- Holds one 18650 cell, 18.4 × 65 mm, on the upper board of a robot car; pupils change it by hand.
- Datum: board top, midway between the two contact-tail holes, y toward the rear.
- Board holes: 2.2 mm at (28, 6.8) and (−26, −6.8); contact tails, 1.5 × 0.38, drop into holes at x = ±35.1, y = 0.
- Each end contact is a 9 mm disc on a 3 mm tubular rivet at the cell's axis. The minus end also has a spring, 8 across and 4.5 long when fitted, pushing with about 8 N.
- Room: x = ±40; y from −13 (a lead) to 13.3 (screw heads).
- The cell must stay in when the car is turned over.
- Material touching the cell: UL 94 V-0.
- 3,000 a year.

The flame rating settles the material: ABS V0, moulded in one piece 75.6 × 22.6 × 18.8 mm.

The end posts take the spring. They stand free only above 7 mm, and the force acts 3.4 mm higher. There about 18 × 2.3 mm of post remains beside the rivet's counterbore and sees 8 × 3.4/16 = 1.7 MPa, low enough for a load that never lets go. Each post is counterbored from outside to a 1.3 mm web, so the rivet can be rolled over below the surface.

Four catches, 8 mm long, leave 17.2 mm between them above the cell's axis. The 18.4 cell springs the walls by 0.6 a side and clicks under. The catches are formed through openings in the floor.

The rear wall is cut down to 3 mm over a width of 18, so a fingertip gets under the cell. The screw holes are countersunk to keep the heads clear of it, and their uneven places let the holder go on only one way round.

The part in CadQuery (millimetres):

```python
"""Cell holder."""

import math
import cadquery as cq

M2_CLEAR = 2.2
CELL_D = 18.4
HOLDER_L, HOLDER_W, HOLDER_H, HOLDER_ROUND, HOLDER_FLOOR = 75.6, 22.6, 18.8, 5, 1.2
HOLDER_IN_L, HOLDER_IN_W, HOLDER_WALL_H, HOLDER_DRAFT = 70.6, 18.7, 16.8, 0.6
HOLDER_SLOT_X, HOLDER_SLOT_Z = 32.7, 7
FRONT_NOTCH = (13.4, 8)  # width, and height of its floor
REAR_NOTCH = (18, 3)  # lets a fingertip under the cell
CATCH_X, CATCH_L, CATCH_Y, CATCH_Z = 17, 8, 8.6, (12, 14, 14.6)
HOLDER_SCREWS = [(28, 6.8), (-26, -6.8)]  # unevenly placed: the holder goes on one way round only
CELL_Z = HOLDER_FLOOR + CELL_D / 2
POST_X = HOLDER_IN_L / 2 + (CELL_Z - HOLDER_FLOOR) * math.tan(math.radians(HOLDER_DRAFT))  # a post's inner face at the cell's axis
EYELET_D = 3
EYELET_WEB = 1.3
EYELET_SINK_D = 8
TAG_TAIL_W = 1.5
M2_FLAT_HEAD = (2, 3.8, 0.9)  # ISO 7046


def slope(degrees):
    return math.tan(math.radians(degrees))


def both_sides(half):
    """A closed outline from its +x half."""
    return [*half, *((-x, y) for x, y in reversed(half) if x)]


def catch_window():
    """The room under one catch, open through the floor."""
    wall = HOLDER_IN_W / 2 + 0.15
    front = (
        cq.Workplane("XZ", origin=(0, HOLDER_W, 0))
        .polyline(both_sides([(CATCH_L / 2 + CATCH_Z[1] * slope(3) + 0.1, 0), (CATCH_L / 2 + 0.1, CATCH_Z[1])]))
        .close()
        .extrude(2 * HOLDER_W)
    )
    return (
        cq.Workplane("YZ", origin=(-CATCH_L, 0, 0))
        .polyline([
            (CATCH_Y - CATCH_Z[1] * slope(3), 0),
            (wall + CATCH_Z[0] * slope(HOLDER_DRAFT), 0),
            (wall, CATCH_Z[0]),
            (CATCH_Y, CATCH_Z[1]),
        ])
        .close()
        .extrude(2 * CATCH_L)
        .intersect(front)
    )


def catch_places():
    return [
        cq.Location((0, 0, 0), (0, 0, 1), turn) * cq.Location((x, 0, 0))
        for turn in (0, 180)
        for x in (-CATCH_X, CATCH_X)
    ]


def finger_notch(wide, floor, depth):
    """What is cut from a side wall, with its corners rounded."""
    return (
        cq.Workplane("XZ")
        .polyline(both_sides([
            (wide / 2, floor),
            (wide / 2 + 0.2, HOLDER_WALL_H),
            (wide / 2 + 2, HOLDER_WALL_H),
            (wide / 2 + 2, HOLDER_H),
        ]))
        .close()
        .extrude(depth)
        .edges("|Y")
        .filter(lambda e: abs(e.Center().x) < wide / 2 + 1)
        .fillet(1)
    )


lean, window = slope(HOLDER_DRAFT), catch_window()

back = HOLDER_IN_W / 2 + 0.5
catch = (
    cq.Workplane("YZ", origin=(-CATCH_L / 2, 0, 0))
    .polyline([
        (back, CATCH_Z[0]),
        (HOLDER_IN_W / 2 + 0.15, CATCH_Z[0]),
        (CATCH_Y, CATCH_Z[1]),
        (CATCH_Y + 0.02, CATCH_Z[2]),
        (back, HOLDER_WALL_H - 0.2),
    ])
    .close()
    .extrude(CATCH_L)
)

# seen from the front: two posts and the side walls
post = [
    (HOLDER_L / 2, 0),
    (HOLDER_L / 2 - HOLDER_H * lean, HOLDER_H),
    (HOLDER_IN_L / 2 + (HOLDER_H - HOLDER_FLOOR) * lean, HOLDER_H),
    (HOLDER_IN_L / 2 + (HOLDER_SLOT_Z - HOLDER_FLOOR) * lean, HOLDER_SLOT_Z),
]
wall = [(HOLDER_SLOT_X + 0.2, HOLDER_SLOT_Z), (HOLDER_SLOT_X, HOLDER_WALL_H)]
side = (
    cq.Workplane("XZ", origin=(0, HOLDER_W, 0))
    .polyline(both_sides(post + wall))
    .close()
    .extrude(2 * HOLDER_W)
    .edges("|Y")
    .filter(lambda e: abs(abs(e.Center().x) - HOLDER_SLOT_X) < 0.01)
    .fillet(HOLDER_ROUND - 1)
)

cavity = (
    cq.Workplane("XY", origin=(0, 0, HOLDER_FLOOR))
    .rect(HOLDER_IN_L, HOLDER_IN_W)
    .workplane(offset=HOLDER_H)
    .rect(HOLDER_IN_L + 2 * HOLDER_H * lean, HOLDER_IN_W + 2 * HOLDER_H * lean)
    .loft()
)

holder = (
    cq.Workplane("YZ", origin=(-HOLDER_L / 2, 0, 0))
    .polyline(both_sides([(HOLDER_W / 2, 0), (HOLDER_W / 2 - HOLDER_H * slope(1), HOLDER_H)]))
    .close()
    .extrude(HOLDER_L)
    .edges("|X")
    .edges(">Z")
    .fillet(HOLDER_ROUND)
    .intersect(side)
    .cut(finger_notch(*FRONT_NOTCH, HOLDER_W))
    .cut(finger_notch(*REAR_NOTCH, -HOLDER_W))
    .cut(cavity)
)

for place in catch_places():
    holder = holder.union(catch.val().moved(place)).cut(window.val().moved(place))

# the heads lie flush, clear of the cell
head_angle = 2 * math.degrees(math.atan((M2_FLAT_HEAD[1] - M2_FLAT_HEAD[0]) / 2 / M2_FLAT_HEAD[2]))
holder = (
    holder.copyWorkplane(cq.Workplane("XY", origin=(0, 0, HOLDER_FLOOR)))
    .pushPoints(HOLDER_SCREWS)
    .cskHole(M2_CLEAR + 0.2, M2_FLAT_HEAD[1], head_angle)
)

# the tags' tails pass here
tails = (
    cq.Workplane("XY")
    .rarray(HOLDER_IN_L - 1, 1, 2, 1)
    .rect(1.2, TAG_TAIL_W + 0.7)
    .extrude(HOLDER_FLOOR)
)
holder = holder.cut(tails)

# from the floor of a post's counterbore: the eyelet's hole inward, its sink outward
sink_floor = (POST_X + EYELET_WEB, 0, CELL_Z)
eyelet = (
    cq.Workplane("YZ", origin=sink_floor)
    .circle(EYELET_D / 2 + 0.05)
    .extrude(-(EYELET_WEB + 1))
    .union(cq.Workplane("YZ", origin=sink_floor).circle(EYELET_SINK_D / 2).extrude(2))
)
holder = holder.cut(eyelet).cut(eyelet.rotate((0, 0, 0), (0, 0, 1), 180))

result = holder
```
